A bolted cap is needed for the rod end of a slide's carriage, which is also its air cylinder. Positions are (sideways from centre, height above the frame's underside) in mm, seen from outside with plus to the right.

The carriage's end has M6 threads at (±27, 76), an M5 thread at (0, 33) and a 5 mm dowel at (21, 39), standing 7 out. On the axis, (0, 63), a gland 43.95 across stands 10.8 out when home, and air pushes it outward with 844 N. The 16 mm rod passes through it.

The cap also carries an M16 x 1 shock absorber at (-39.5, 45.5), pushed toward the carriage with 1850 N, and a 10.5 mm switch bush at (-39.5, 67). Both must be adjustable. A steel jaw closes on them from the left, drawn by one M6 screw at height 57.5 with 7.5 kN. The carriage is 61 wide there.

Below, guide parts reach up to 32 from 9 outward, and a rib up to 26. The highest are two cage stops, each on one screw: their upper edges must lie against the cap, at 32, so that they cannot turn.

The absorber's thrust decides the form. A plain clamp would hold it by friction alone, so the cap keeps just under half of the M16 thread and the jaw presses the absorber into it. Over 14 mm of thickness, with two thirds of the thread effective, 1850 N gives about 8 MPa in shear. The thread is tapped as a full hole before the outline is milled open.

The absorber sits 9 outside the carriage's wall: 1850 x 9 = 17 N m on a section about 40 high and 14 thick, or 13 MPa.

The gland's recess is 11 deep and leaves a floor of 3, with a 17 hole for the rod. A foot 14 wide reaches down to 27, between the guide parts, to carry the M5 screw. Above 72 the cap widens to 104, and this ear keeps a slack jaw upright.

It is milled from 6061-T6 plate and anodised black. The seats are the same on both sides.

CAD program (CadQuery, mm):

```python
"""Rod cap."""

import math
import cadquery as cq

WIDTH = 104
HEIGHT = 90
ROW_X = 39.5  # absorber and switch bush
EDGE = 0.5  # broken edges and lead-ins
PITCH = {4: 0.7, 5: 0.8, 6: 1, 8: 1.25}
CLEARANCE = {4: 4.5, 5: 5.5, 6: 6.6, 8: 9}
COUNTERBORE = {5: 9.5, 6: 11}
SCREW = 6  # upper cap screws and jaw screw
DOWEL_D = 5
DOWEL_SLIP = DOWEL_D + 0.03
STOP_Z, SWITCH_Z = 45.5, 67
SWITCH_SEAT_D = 10.5
RAIL_TOP = 31
RAIL_H = 15
TRACK_Z = RAIL_TOP - RAIL_H / 2
CAGE_STOP_H = 17
RIB_Z = 26
AXIS_Z = 63
CAP_T, CAP_SINK = 14, 7.5
EAR_Z = SWITCH_Z + SWITCH_SEAT_D / 2
CAP_SCREWS = [(-27, 76), (27, 76)]
CAP_LOW_SCREW, CAP_LOW_AT = 5, (0, 33)
CAP_DOWEL_AT, CAP_DOWEL_HOLE = (21, 39), 9
CAP_UNDER_Z, CAP_FOOT_X, CAP_FOOT_Z, CAP_FOOT_R = TRACK_Z + CAGE_STOP_H / 2, 7, RIB_Z + 1, 4
CLAMP_GAP, CLAMP_TAP = 1, 11.5  # the gap stays open when the jaw is tight
CLAMP_X, CLAMP_Z = ROW_X - CLAMP_GAP / 2, 57.5
GLAND_FLANGE_D = 44
GLAND_RECESS = 11
ROD_WAY_D = 17
STOP_THREAD = 16
SIDES = (-1, 1)


def pair(x, *heights):
    return [(side * x, z) for z in heights for side in SIDES]


def tapped(side, d, depth):
    """A blind thread in the jaw face on that side, with two pitches of core hole under it."""
    face = cq.Workplane("YZ", origin=(side * CLAMP_X, CLAMP_Z, CAP_T / 2))
    thread = face.circle(d / 2).extrude(-side * depth)
    core = face.circle((d - PITCH[d]) / 2).extrude(-side * (depth + 2 * PITCH[d]))
    return thread.union(core)


def cap_outline():
    seat_r = SWITCH_SEAT_D / 2
    seat_low = SWITCH_Z - math.sqrt(seat_r**2 - (ROW_X - CLAMP_X) ** 2)
    return (
        cq.Workplane("XY")
        .moveTo(0, CAP_FOOT_Z)
        .lineTo(CAP_FOOT_X, CAP_FOOT_Z)
        .lineTo(CAP_FOOT_X, CAP_UNDER_Z - CAP_FOOT_R)
        .tangentArcPoint((CAP_FOOT_R, CAP_FOOT_R))
        .lineTo(CLAMP_X, CAP_UNDER_Z)
        .lineTo(CLAMP_X, seat_low)
        .threePointArc((ROW_X - seat_r, SWITCH_Z), (ROW_X, EAR_Z))
        .lineTo(WIDTH / 2 - EDGE, EAR_Z)
        .lineTo(WIDTH / 2, EAR_Z + EDGE)
        .lineTo(WIDTH / 2, HEIGHT - EDGE)
        .lineTo(WIDTH / 2 - EDGE, HEIGHT)
        .lineTo(0, HEIGHT)
        .mirrorY()
    )


def cap_blank():
    """The cap before its gland recess and rod hole: on either side a seat for the switch bush, and a half thread that takes the absorber's thrust. z = 0 lies on the carriage, y is up."""
    cap = (
        cap_outline()
        .extrude(CAP_T)
        .faces(">Z")
        .workplane(origin=(0, 0, CAP_T))
        # A half nut that the jaw closes: the absorber's 1850 N shear its thread at 8 MPa, and spread it with a fifth of the jaw's force
        .pushPoints(pair(ROW_X, STOP_Z))
        .hole(STOP_THREAD)
        .pushPoints(CAP_SCREWS)
        .cboreHole(CLEARANCE[SCREW], COUNTERBORE[SCREW], CAP_SINK)
        .pushPoints([CAP_LOW_AT])
        .cboreHole(CLEARANCE[CAP_LOW_SCREW], COUNTERBORE[CAP_LOW_SCREW], CAP_SINK)
    )
    dowel = cq.Workplane("XY").moveTo(*CAP_DOWEL_AT).circle(DOWEL_SLIP / 2).extrude(CAP_DOWEL_HOLE)
    # the dowel hole is the smallest in the carriage face
    cap = cap.cut(dowel).faces("<Z").edges(cq.selectors.RadiusNthSelector(0)).chamfer(EDGE)
    for side in SIDES:
        cap = cap.cut(tapped(side, SCREW, CLAMP_TAP))
    return cap


gland = cq.Workplane("XY").moveTo(0, AXIS_Z).circle(GLAND_FLANGE_D / 2).extrude(GLAND_RECESS)
rod_way = cq.Workplane("XY").moveTo(0, AXIS_Z).circle(ROD_WAY_D / 2).extrude(CAP_T)

# the gland recess is the largest in the carriage face
cap = cap_blank().cut(gland).faces("<Z").edges(cq.selectors.RadiusNthSelector(-1)).chamfer(EDGE)

result = cap.cut(rod_way)
```
